- Carries the coil heads at both ends of a motor's core; 20,000 a year.
- Datum: the core's end face and axis, with a tooth at 0°.
- Core: twelve teeth 4.4 wide, slot floors flat at 27.5, peg holes 1.45 at radius 28.9, at 30° and 150°.
- Housing: bore 61 at the front end, 62 at the rear. A pin reaches in to radius 30 at 270°, and the front insulator must pass it.
- Rotor space: 33 mm bore.
- Coils: 49 turns of 0.62 mm wire on each tooth, between radius 18.8 and 27.2. Their heads rise to 5.4 above the core at the inner end and 7.6 at the outer.
- Rear end only: 24 pins, 1 mm thick, at radius 28.9 and 7.5° each side of every tooth. A ring board lies 8.2 above the core, with a 1.6 hole at radius 28.65, 270°.
- Front end: resin is cast 10 mm high.
- Soldering heat; 140 °C in the winding.

Only the rear end needs pins and a board, but one moulding for both ends saves a tool and can't be mixed up. It is symmetrical about the vertical, so it also fits turned over.

PPS with 40 % glass stands the soldering and 140 °C, and fills thin lips. The part is moulded with its flat side on the parting line, and the lips have draft.

A 1.5 mm ring lies on the yoke. Over each tooth runs a cap 3.5 mm high with edges rounded to 1 mm, so the wire bends gently. An inner lip 5.6 high keeps the turns on, and an outer one 5.5 high keeps the lower ones on. The outer lip is 10 mm wide and takes two pins, sunk 2.8 mm. A narrower post behind the coil rises to 8.2, stops the turns that stand above the outer lip, and carries the board.

Two pegs enter the core and one the board, so neither goes on wrongly turned. The highest peg ends at 9.7, under the front resin. Flats at 29.8 clear the housing's pin and leave room for the gate.

The part in CadQuery (millimetres):

```python
"""Winding insulator."""

from math import cos, radians, sin, tan
import cadquery as cq

SLOTS = 12
TOOTH_W = 4.4
TOOTH_ROOT = 27.5
HALF_PITCH = 180 / SLOTS
NOTCH_FLOOR = 29.8
PEG_D = 1.3
PEG_H = 1.5
STACK_PEG_ANGLES = (30, 150)
BOARD_PEG_ANGLE = 270
INSULATOR_D, INSULATOR_T, CAP_START, CAP_H, CAP_R = 60.6, 1.5, 17, 3.5, 1
INNER_LIP, OUTER_LIP, BOARD_SEAT = (17.2, 1.5, 3.6, 5.6), (27.55, 2.2, 10, 5.5), (27.8, 1.7, 4.4, 8.2)  # start, thick, wide, high
TERMINAL_R = 28.9
TERMINAL_ANGLE = HALF_PITCH / 2
TERMINAL_D = 1
TERMINAL_SUNK = 2.8


def polar(r, angle):
    return r * cos(radians(angle)), r * sin(radians(angle))


def lean(height, angle):
    """What a face gains or loses over a height at a draft angle."""
    return height * tan(radians(angle))


TEETH = [2 * HALF_PITCH * k for k in range(SLOTS)]
TERMINALS = [polar(TERMINAL_R, tooth + side * TERMINAL_ANGLE) for tooth in TEETH for side in (-1, 1)]
STACK_PEGS = [polar(TERMINAL_R, angle) for angle in STACK_PEG_ANGLES]
BOARD_PEG = polar(BOARD_SEAT[0] + BOARD_SEAT[1] / 2, BOARD_PEG_ANGLE)

bore_corners = [polar(TOOTH_ROOT / cos(radians(HALF_PITCH)), tooth + HALF_PITCH) for tooth in TEETH]
bore = cq.Workplane("XY").polyline(bore_corners).close().extrude(INSULATOR_T)
# the lower flat passes the housing's dowel, and the upper one leaves room for the gate's vestige
flats = cq.Workplane("XY").rect(2 * INSULATOR_D, 2 * NOTCH_FLOOR).extrude(INSULATOR_T)
insulator = cq.Workplane("XY").circle(INSULATOR_D / 2).extrude(INSULATOR_T).intersect(flats).cut(bore)

# each tooth has a rounded cap between two lips that keep the turns on; the outer one carries the terminals and the board
bobbin = (
    cq.Workplane("YZ")
    .workplane(offset=CAP_START)
    .center(0, CAP_H / 2)
    .rect(TOOTH_W, CAP_H)
    .extrude(TERMINAL_R - CAP_START)
    .faces(">Z")
    .edges("|X")
    .fillet(CAP_R)
)
for start, thick, wide, high in (INNER_LIP, OUTER_LIP, BOARD_SEAT):
    outline = cq.Sketch().rect(thick, wide).vertices().fillet(0.45 * thick).reset()
    lip = cq.Workplane("XY", origin=(start + thick / 2, 0, 0)).placeSketch(outline).extrude(high, taper=0.6)
    bobbin = bobbin.union(lip)
for tooth in TEETH:
    insulator = insulator.union(bobbin.rotate((0, 0, 0), (0, 0, 1), tooth))

insulator = (
    insulator.copyWorkplane(cq.Workplane("XY", origin=(0, 0, OUTER_LIP[3])))
    .pushPoints(TERMINALS)
    .hole(TERMINAL_D, TERMINAL_SUNK)
)

for at, up in [((*BOARD_PEG, BOARD_SEAT[3]), 1), *(((*at, 0), -1) for at in STACK_PEGS)]:
    peg = cq.Solid.makeCone(PEG_D / 2, PEG_D / 2 - lean(PEG_H, 5), PEG_H, cq.Vector(*at), cq.Vector(0, 0, up))
    insulator = insulator.union(cq.Workplane(obj=peg))

result = insulator
```
